Between the iron foot of a 1.5 kg antenna and the polished top of a receiver goes a layer that prevents scratches and lets the user turn the foot by hand. The foot's flat underside measures 113 x 85 mm with corners of about 8 mm radius, and has two 8 mm screw recesses on its long centre line, 14 mm either side of the middle, which must stay open for a screwdriver. The layer should not show beyond the foot; the room is dry, and 30,000 are needed a year.

Felt is soft enough for a polished surface and slides when the foot is turned. The load is small: 15 N over some 9,000 mm² is under 0.002 MPa, so 1 mm of thickness is enough.

The pad is 111 x 83 mm, 1 mm inside the foot all round, so a slightly crooked fit stays hidden. Its corners have a 7 mm radius to follow the foot's. Two 10 mm holes leave 1 mm round each screw recess, again for a pad that is glued on a little out of place.

The whole outline and both holes are cut from sheet in one stroke of a die.

The part in CadQuery (millimetres):

```python
"""Felt pad."""

import cadquery as cq

BASE_W = 113
BASE_D = 85
EDGE_R = 8
PAD_T, PAD_INSET = 1, 1  # felt
FOOT_SCREWS = [(-14, 0), (14, 0)]
FOOT_SINK_D = 8

pad = (
    cq.Workplane("XY")
    .rect(BASE_W - 2 * PAD_INSET, BASE_D - 2 * PAD_INSET)
    .extrude(PAD_T)
    .edges("|Z")
    .fillet(EDGE_R - PAD_INSET)
    .faces(">Z")
    .workplane(origin=(0, 0, PAD_T))
    .pushPoints(FOOT_SCREWS)
    .hole(FOOT_SINK_D + 2 * PAD_INSET)
)

result = pad
```
